About a 90 mm wide band of loose leads crosses an open wheel bay between two equipment trays and must not sag into it. This part supports the band at one edge of the bay and gives the leads something to be tied to. It stands on a tray with two M4 threads, 72 apart on a line 17 from the tray's edge. The leads pass 80 to 97 above the tray, and a cover lies at 100. Fitters may pull on it with 100 N. Leads shift a little as the vehicle drives, and their sheaths are soft. There are four to a vehicle, 1,200 a year.

The support has to stand on the tray and yet hold the leads beyond its edge, so I bend a Z from 3 mm 5052 sheet. The foot takes the two screws. The upright rises just inside the tray's edge, and the top flange reaches out over the bay, with its ties 28 from the screw line.

At 78 high, its top is 2 below the lowest leads. It is 96 wide, for the whole band. Five holes of 5 mm, 18 apart, let the leads be tied in small bundles that stay flat under the cover.

A pull of 100 N at the top bends the upright's foot with about 53 MPa. In 1.5 mm sheet that would be 210, and it would stay bent. After laser cutting and bending the bar is tumbled, so that no edge chafes a sheath.

The part in FreeCAD (millimetres):

```python
"""Tie bar. The harness is tied to it on each side of a wheel bay.
It stands on the tray at z = 0. The bay is toward -x, and the tray's edge lies at x = -2."""

import FreeCAD as App
import Part
from FreeCAD import Vector

CLEAR = {3: 3.4, 4: 4.5, 5: 5.5, 6: 6.6, 8: 9}  # clearance holes
BRACKET_T = 3
TIE_BAR_H = 78
TIE_BAR_W = 96
TIE_BAR_BOLTS = [(15, -36), (15, 36)]
TIE_HOLES = [(-13, 18 * k) for k in range(-2, 3)]


def fillet_bends(shape, corners, radius):
    """Round the edges along y that pass through the given (x, z) corners."""
    edges = [
        e for e in shape.Edges
        if abs(e.Length - TIE_BAR_W) < 1e-4
        and any(abs(e.CenterOfMass.x - x) < 1e-4 and abs(e.CenterOfMass.z - z) < 1e-4 for x, z in corners)
    ]
    return shape.makeFillet(radius, edges)


def holes(d, points):
    """Vertical cutters through the full height."""
    return [Part.makeCylinder(d / 2, TIE_BAR_H + 2, Vector(x, y, -1)) for x, y in points]


# The section of the strip: foot, upright and top flange
t, h = BRACKET_T, TIE_BAR_H
section = [(24, 0), (24, t), (t, t), (t, h), (-22, h), (-22, h - t), (0, h - t), (0, 0)]
points = [Vector(x, -TIE_BAR_W / 2, z) for x, z in section]
profile = Part.Face(Part.makePolygon(points + [points[0]]))
bar = profile.extrude(Vector(0, TIE_BAR_W, 0))

# Bends with an inside radius of one thickness
bar = fillet_bends(bar, [(t, t), (0, h - t)], t)
bar = fillet_bends(bar, [(0, 0), (t, h)], 2 * t)

result = bar.cut(holes(CLEAR[4], TIE_BAR_BOLTS) + holes(5, TIE_HOLES))
Part.show(result)
```
